The handwheel of a rotary table drives a bronze worm wheel through this shaft. Stations run along the shaft from the wheel's axis.

- Wheel: 120 teeth, normal module 3, 20°, throated; axes 212.2 mm apart. One turn gives 3°.
- The work must not drive the shaft back at a friction of 0.1.
- A sleeve from 70 to 316 mm holds a 40 mm bush, 30 mm long, at each end. A 40 x 60 x 13 thrust bearing sits against each end face; end play must be adjustable.
- Shaft and sleeve enter together through a 76 mm bore, the shaft 5 mm off its centre.
- Dial: bore 25 mm, from 346 to 360 mm, free to be reset.
- Handwheel hub: bore 20 mm with a 6 mm keyway, from 360 to 391.5 mm. It pinches the dial.
- Worst pull: 200 N at 75 mm, or 15 N m.
- Greased. 30 a year.

Holding the work without a brake decides the worm. A single start with a 9.4 mm lead, on a working pitch diameter of 64 mm, has a lead angle of 2.7°. Friction of 0.1 corresponds to 5.7°, so the worm locks itself.

The thread is also 64 mm across its tips. Running 5 mm off centre, it passes the 76 mm bore with 1 mm to spare. Its root is 50.5 mm and the neck behind it 50 mm, so the cutter runs out freely. From 45 to 57 mm the shaft grows to a 54 mm collar, which backs the inner thrust bearing. Bearing tables ask for a shoulder of at least 52 mm, and with its chamfer the collar bears out to 53 mm. The neck's 50 mm carried on to the bearing would bear only out to 49 mm, inside the 50 mm circle on which the balls run. An M40 x 1.5 thread from 327 mm takes a nut that sets the end play.

Steps at the handle end let one screw lock the dial. The 25 mm seat ends 1 mm short of the hub, and the shaft 1 mm short of the hub's outer face, so an M8 screw in its end squeezes hub and dial against the 40 mm shoulder.

It is turned from 42CrMo4 and nitrided on worm and journals for wear. The journals are ground to 39.97 mm.

The model, in build123d:

```python
"""Worm shaft."""

from math import asin, cos, dist, pi, radians, tan
from build123d import *

RUN = 0.06
SLIP = 0.03
PITCH = {4: 0.7, 6: 1, 8: 1.25, 10: 1.5, 12: 1.75, 16: 2}
KEYS = {15: (5, 5, 16, 3, 2.3), 16: (5, 5, 16, 3, 2.3), 20: (6, 6, 25, 3.5, 2.8), 48: (14, 9, 80, 5.5, 3.8), 55: (16, 10, 45, 6, 4.3)}
THRUSTS = {20: (35, 10, 21, 0.3, 5.556, 13), 40: (60, 13, 42, 0.6, 7.144, 19)}


def worm_drive(module, teeth, d, length, shift=0):
    """A single-start, right-handed worm of pitch diameter d and its wheel; normal module, 20 degrees."""
    helix = asin(module / (d + 2 * shift * module))
    radius = module * teeth / 2 / cos(helix)
    return type("Drive", (), dict(module=module, teeth=teeth, d=d, length=length, shift=shift, helix=helix, radius=radius, lead=pi * module / cos(helix),
                                  distance=radius + shift * module + d / 2, worm_tip=d + 2 * module, wheel_tip=2 * (radius + (1.5 + shift) * module),
                                  throat=d / 2 - module))


DRIVE = worm_drive(3, 120, 58, 60, shift=1)
ECC_END = 70
SHAFT_D = 40
DIAL_BORE = 25
HUB_BORE = 20
VERNIER_X = 316
DIAL_X = 346
HUB_X, HUB_END = 360, 391.5
DISC_BORE = 48
TILT_BORE = 55
SPUR_BORE = 16
SPUR_Y = 156
SPUR_W = 20
CASE_END = 205
CRANK_Y = CASE_END + 25
CRANK_T = 20
CRANK_BORE = 15
HIGH = (Align.CENTER, Align.CENTER, Align.MAX)
TO_RIGHT = Rot(0, 90, 0)


def tapped(size, length, **more):
    pitch = more.get("pitch", PITCH[size])
    return dict(d=round(size - pitch + 0.01, 1), depth=length + 3 * pitch, tap=size, tap_depth=length) | more


KEY_AT = {CRANK_BORE: CRANK_Y + CRANK_T / 2, SPUR_BORE: SPUR_Y + SPUR_W / 2, HUB_BORE: HUB_X + 14, DISC_BORE: 338, TILT_BORE: 315.5}
WORM_END = [([Pos(0, 0, HUB_END - 1)], tapped(8, 21))]
WORM_TIP, WORM_L, WORM_COLLAR = DRIVE.worm_tip, DRIVE.length, ECC_END - THRUSTS[SHAFT_D][1]
JOURNAL = ECC_END - 3, VERNIER_X + THRUSTS[SHAFT_D][1] - 2  # where the shaft is ground f7 for its bushes
WORM_SHAFT = [(0, -WORM_L / 2), (WORM_TIP, -WORM_L / 2, 2), (WORM_TIP, WORM_L / 2, 2), (50, WORM_L / 2), (50, WORM_COLLAR - 12),
              (54, WORM_COLLAR - 12, 0.5), (54, WORM_COLLAR, 0.5), (SHAFT_D, WORM_COLLAR),  # this collar backs the thrust bearing, beyond its balls' circle
              (SHAFT_D, DIAL_X, 1), (DIAL_BORE - RUN, DIAL_X), (DIAL_BORE - RUN, HUB_X - 1, 0.3), (HUB_BORE - SLIP, HUB_X - 1), (HUB_BORE - SLIP, HUB_END - 1, 0.5),
              (0, HUB_END - 1)]


def corners(outline):
    """A half section as (radius, station) points, with its chamfers."""
    plain, points = [(p[0] / 2, p[1]) for p in outline], []
    for k, (p, (_, _, *size)) in enumerate(zip(plain, outline)):
        sides = plain[k - 1], plain[(k + 1) % len(plain)]
        points += [tuple(a + (b - a) * size[0] / dist(p, q) for a, b in zip(p, q)) for q in sides] if size else [p]
    return points


def section(outline):
    with BuildSketch(Plane.XZ) as half:
        Polygon(*corners(outline), align=None)
    return half.sketch


def channel(inner, outer, start, end):
    return section([(inner, start), (outer, start), (outer, end), (inner, end)])


def groove(d, start, end):
    return channel(d, d + 20, start, end)


def hole(d, depth, tap=0, tap_depth=0, counterbore=(), countersink=0, **_):
    with BuildPart() as drilled:
        with Locations((0, 0, 1)):
            for size, deep in [(d, depth), *[(tap, tap_depth)] * bool(tap), *[counterbore] * bool(counterbore)]:
                Cylinder(size / 2, deep + 1, align=HIGH)
        if countersink:
            Cone(0, countersink / 2, countersink / 2, align=HIGH)
    return drilled.part


def holes(table):
    return [place * shape for places, size in table for shape in [hole(**size)] for place in places]


def key_place(shaft):
    return Pos(shaft / 2 - KEYS[shaft][3], 0, KEY_AT[shaft]) * TO_RIGHT


def key_seat(shaft):
    width, height, length = KEYS[shaft][:3]
    with BuildPart() as seat:
        with BuildSketch(key_place(shaft)):
            SlotOverall(length, width)
        extrude(amount=height)
    return seat.part


def worm_groove(drive):
    """The turns of the worm's groove."""
    root, out = -1.25 * drive.module, 1.2 * drive.module
    with BuildPart() as turn:
        with BuildLine() as path:
            Helix(drive.lead, drive.lead, drive.d / 2)
        with BuildSketch(Plane.XZ):
            Polygon(*[(drive.d / 2 + r, side * (drive.lead / 4 + r * tan(radians(20)))) for r, side in ((root, -1), (out, -1), (out, 1), (root, 1))], align=None)
        sweep(path=path.line, is_frenet=True)
    count = int(drive.length / 2 / drive.lead + 1.3)
    return [Pos(0, 0, k * drive.lead) * turn.part for k in range(-count, count)]


with BuildPart() as shaft:
    revolve(section(WORM_SHAFT), Axis.Z)
    revolve(groove(SHAFT_D - SLIP, *JOURNAL), Axis.Z, mode=Mode.SUBTRACT)
    for turn in worm_groove(DRIVE):
        add(turn, mode=Mode.SUBTRACT)
    add(key_seat(HUB_BORE), mode=Mode.SUBTRACT)
    add(holes(WORM_END), mode=Mode.SUBTRACT)

result = shaft.part
```
